The belt pulley at the drive end turns between two upright steel cheeks, open at the top and at the end. Close both openings over the pulley, against hands and weld spatter, with something a fitter can take off from above. The cheeks are also open below, and at the top where the belt comes in, its back 53 mm below their top edges. The machine runs only inside a fence whose gates stop it.

Datum is the cheeks' upper end corner, which is square with a 4 mm radius. The cheeks are 12 mm thick and their outer faces are 224 mm apart. Their top edges are level and run back 590 mm; the end edges drop 266 mm. Each top edge has two M6 threads in its middle, 40 and 270 mm from the end. The pulley's axis lies 130 mm in and 127 mm down, and its flanges are 156 mm across.

There is no load beyond an occasional knock. Twenty a year.

Two open faces that meet at a corner call for one sheet with one bend. I use 2 mm S235, laser-cut and folded once; at twenty a year no tool is worth making.

The pulley's flanges reach 205 mm below the cheeks' top. The end leg drops 220 mm below it, so it covers them with 15 mm to spare. The top leg runs 311 mm in, past both pairs of threads and the whole pulley. It does not keep every hand out: one can still reach under its inner edge, through the 53 mm over the belt, to where belt and pulley meet 181 mm away, or come up from below. While the belt runs, only the fence prevents that.

The sheet is 232 mm wide and overhangs each cheek by 4 mm. The inner bend radius of 2 mm fits over the cheeks' 4 mm corner.

All four screws sit in the top, in 6.6 mm holes 212 mm apart across. The end leg needs none, so the cover lifts straight off. It is too large for tumbling, and its edges are brushed by hand before bending.

The part in build123d (millimetres):

```python
"""Housing cover. The origin is the sheet's outer corner, 2 above and 2 outside the cheeks' corner; y runs in along the top, z down the end."""

from collections import defaultdict, namedtuple
from build123d import *

REAM_STOCK = 0.3
TRACK_W = 120
CHEEK_T = 12
SPACER_T = 40
CHEEK_Y = TRACK_W / 2 + SPACER_T
LID_T, LID_W, LID_TOP, LID_DOWN = 2, 232, 313, 222
Z = Vector(0, 0, 1)
ON_BASE = (Align.CENTER, Align.CENTER, Align.MIN)
CLEARANCE = {5: 5.5, 6: 6.6, 8: 9, 10: 11, 12: 13.5, 14: 15.5, 16: 17.5, 20: 22}
Bore = namedtuple("Bore", "at along d depth thread seat ream blind", defaults=(None, None, False, False))


def drilled(points, along, d, depth, **more):
    return [Bore(Vector(point), along, d, depth, **more) for point in points]


def passing(points, along, size, depth, seat=None):
    return drilled(points, along, CLEARANCE[size], depth, seat=seat)


def pair(x, y=0):
    return [(-x, y), (x, y)]


def level(points, z):
    return [(x, y, z) for x, y in points]


LID_BOLT_X = (40, 270)


def bore(holes, mode=Mode.SUBTRACT):
    """Cuts these holes; threads are plain, at the major diameter."""
    kinds = defaultdict(list)
    for hole in holes:
        kinds[hole[2:]].append(Plane(hole.at, z_dir=hole.along))
    for (d, depth, thread, seat, ream, blind), planes in kinds.items():
        with Locations(*planes):
            for step in (seat, thread, (d, depth)):
                if step:
                    Cylinder(step[0] / 2, step[1], align=ON_BASE, mode=mode)
            if blind:
                drill = d - REAM_STOCK * ream
                with Locations((0, 0, depth)):
                    Cone(drill / 2, 0, 0.3 * drill, align=ON_BASE, mode=mode)


def angle(length, leg_y, leg_z, t):
    """Sheet bent square along X, its outer corner on the axis, the inner radius one thickness."""
    with BuildSketch(Plane.YZ) as section:
        Polygon((0, 0), (leg_y, 0), (leg_y, t), (t, t), (t, leg_z), (0, leg_z), align=None)
        fillet(section.vertices().sort_by_distance((t, t, 0))[0], t)
        fillet(section.vertices().sort_by_distance((0, 0, 0))[0], 2 * t)
    extrude(section.sketch, amount=length / 2, both=True)


more_bolts = ()

with BuildPart() as part:
    angle(LID_W, LID_TOP, LID_DOWN, LID_T)
    bolts = [point for along in LID_BOLT_X for point in pair(CHEEK_Y + CHEEK_T / 2, along + LID_T)]
    bore(passing(level([*bolts, *more_bolts], 0), Z, 6, LID_T))

result = part.part
```
